This cover closes the cable side of a robot's wrist and lets a 50 mm hose sleeve out to the welding gun. Datum: the wrist's tilting axis on the joint face, x forward, z outward. The opening's outline wraps circles of radius 126 at (0, 0), 108 at (−262, 0) and 74 at (−288, ±48), with a 20 mm rim and M6 threads at (103, ±53), (20, ±114), (−110, ±114), (−230, ±114) and (−337, ±89). Cables inside bulge 21 mm past the face. The sleeve's gland, 76 mm square with four screws on a 60 mm square, sits at (−128, 30, 78), its axis leaning 50 degrees forward from z. A reel pulling 40 N stands at (−280, 30) on two M8 screws 76 mm apart in y. Spatter and water must stay out. 800 a year.

A tray with a slanted outlet and a reel mount would be several welded pieces in sheet. Cast in sand from A356 it is one, and 800 a year pays for the pattern.

The tray is 43 mm high with a 6 mm roof, so 37 mm is free inside for the cables. Its sides are 20 mm thick, like the rim they stand on. Ten notches in its side lower the screw seats to 16 mm, where ordinary M6 × 30 screws reach. The joint face is milled for a flat gasket.

A hood rises from the tray and ends in a face tilted 50 degrees. That face is milled on an angle plate, with a 56 mm way for the sleeve, a 68 mm recess for an O-ring and four M6 threads for the gland. The reel's pad is milled 54 mm above the joint. Its M8 holes would break into the tray, so bosses inside keep them closed. The cover is painted outside the seats.

The model, in CadQuery:

```python
"""Hose cover."""

import math
import cadquery as cq

DRAFT = 1.2
GLAND = 2.3
PITCH = {6: 1, 8: 1.25}
TAP_DRILL = {6: 5, 8: 6.8}
CLEAR = {6: 6.6}


def polar(radius, angle, centre=(0, 0)):
    return centre[0] + radius * math.cos(math.radians(angle)), centre[1] + radius * math.sin(math.radians(angle))


def inset(circles, by):
    return [(u, v, r - by) for u, v, r in circles]


FORK_RIM = 20
FORK = [(0, 0, 126), (-288, 48, 74), (-262, 0, 108), (-288, -48, 74)]
SIDE_COVER_H, SIDE_COVER_WALL, SIDE_COVER_GRIP = 43, 6, 16
SIDE_ANGLES = (-80, -27, 27, 80, 90, -90, 90, -90, 140, -140)
SIDE_SCREWS = (
    [polar(116, angle) for angle in SIDE_ANGLES[:4]] + [(x, side * 114) for x in (-110, -230) for side in (1, -1)]
    + [polar(64, side * 140, (-288, side * 48)) for side in (1, -1)]
)
OUTLET_AT, OUTLET_TILT, OUTLET_BORE = (-128, 30, 78), 50, 56
REEL_AT = (-280, OUTLET_AT[1])
REEL_PAD = 54
REEL_SCREWS = [(0, 38), (0, -38)]  # from REEL_AT


def hull(circles, level):
    """The band round circles (u, v, r), listed anticlockwise."""
    pairs = list(zip(circles, circles[1:] + circles[:1]))
    normals = [
        math.degrees(math.atan2(b[1] - a[1], b[0] - a[0]) - math.acos((a[2] - b[2]) / math.dist(a[:2], b[:2])))
        for a, b in pairs
    ]
    band = cq.Workplane("XY", origin=(0, 0, level)).moveTo(*polar(circles[0][2], normals[0], circles[0]))
    for (a, b), here, onward in zip(pairs, normals, normals[1:] + normals[:1]):
        middle = here + (onward - here) % 360 / 2
        band = band.lineTo(*polar(b[2], here, b)).threePointArc(polar(b[2], middle, b), polar(b[2], onward, b))
    return band.close()


def mound(circles, foot, top, edge, draft=DRAFT):
    """A hull that rises from the parting with draft, its top edge rounded."""
    return hull(circles, foot).extrude(top - foot, taper=draft).faces(">Z").edges().fillet(edge)


def tapped(d, depth):
    """The cutter of a tapped hole, down from the origin."""
    drill, full = TAP_DRILL[d], depth + 2 * PITCH[d]
    return (
        cq.Workplane("XZ")
        .polyline([(0, 0), (d / 2, 0), (d / 2, -depth), (drill / 2, -depth), (drill / 2, -full), (0, -full - 0.3 * drill)])
        .close()
        .revolve(360, (0, 0), (0, 1))
        .val()
    )


def to_outlet(tool):
    """Moves a tool from the origin to the tilted outlet."""
    return tool.rotate((0, 0, 0), (0, 1, 0), OUTLET_TILT).translate(OUTLET_AT)


# Hood of the outlet
hood = (
    cq.Workplane("XY", origin=(OUTLET_AT[0] - 40, OUTLET_AT[1], SIDE_COVER_H - 2))
    .rect(220, 88)
    .extrude(130 - (SIDE_COVER_H - 2), taper=DRAFT)
    .intersect(to_outlet(cq.Workplane("XY", origin=(59, 0, -200)).rect(200, 120).extrude(203)))
    .edges(cq.selectors.BoxSelector((-210, -30, 60), (-180, 90, 90)))
    .fillet(8)
)

reel_pad = (
    cq.Workplane("XY", origin=(*REEL_AT, SIDE_COVER_H - 2))
    .placeSketch(cq.Sketch().rect(40, 108).vertices().fillet(10))
    .extrude(REEL_PAD - (SIDE_COVER_H - 2), taper=DRAFT)
)

# Cover, with fillets where the hood and the pad meet its top
body = (
    mound(FORK, -3, SIDE_COVER_H, 28)
    .union(hood)
    .union(reel_pad)
    .edges(cq.selectors.BoxSelector((-305, -30, SIDE_COVER_H - 0.5), (-80, 90, SIDE_COVER_H + 0.5)))
    .fillet(2.5)
)

# Room inside, less the bosses of the reel screws
bosses = (
    cq.Workplane(cq.Plane((*REEL_AT, SIDE_COVER_H - 3), (1, 0, 0), (0, 0, -1)))
    .pushPoints(REEL_SCREWS)
    .circle(12)
    .extrude(SIDE_COVER_H - 3 - (REEL_PAD - 26), taper=DRAFT)
    .faces("<Z")
    .edges()
    .fillet(3)
)
room = mound(inset(FORK, FORK_RIM), -3, SIDE_COVER_H - SIDE_COVER_WALL, 10, 2).cut(bosses)
body = body.cut(room)

# Joint face
body = body.cut(cq.Workplane("XY", origin=(-122, 0, -4)).rect(600, 300).extrude(4))

# Screw seats, open toward the edge, and screw holes
seats = cq.Workplane("XY", origin=(0, 0, SIDE_COVER_GRIP))
for point, angle in zip(SIDE_SCREWS, SIDE_ANGLES):
    seats = seats.moveTo(*polar(6.5, angle, point)).slot2D(26, 13, angle)
body = body.cut(seats.extrude(SIDE_COVER_H - SIDE_COVER_GRIP))
body = body.cut(cq.Workplane("XY").pushPoints(SIDE_SCREWS).circle(CLEAR[6] / 2).extrude(SIDE_COVER_GRIP + 2))

# Reel screws
reel_hole = tapped(8, 16)
body = body.cut(
    cq.Workplane("XY", origin=(*REEL_AT, REEL_PAD))
    .pushPoints(REEL_SCREWS)
    .eachpoint(lambda loc: reel_hole.moved(loc), True)
)

# Outlet: cored way, sleeve way, gland, gland face and screws
way = (
    cq.Workplane("XZ")
    .polyline([(0, -11), (30, -11), (32, -60), (32, -110), (0, -110)])
    .close()
    .revolve(360, (0, 0), (0, 1))
    .faces(">Z")
    .edges()
    .fillet(3)
)
sleeve_way = cq.Workplane("XY").circle(OUTLET_BORE / 2).extrude(-14)
gland = cq.Workplane("XY").circle(68 / 2).extrude(-GLAND)
gland_face = cq.Workplane("XY", origin=(-5, 0, 0)).rect(92, 108).extrude(4).edges("|Z").fillet(11)
outlet_hole = tapped(6, 14)
outlet_holes = cq.Workplane("XY").rarray(60, 60, 2, 2).eachpoint(lambda loc: outlet_hole.moved(loc), True)
for tool in (way, sleeve_way, gland, gland_face, outlet_holes):
    body = body.cut(to_outlet(tool))

result = body
```
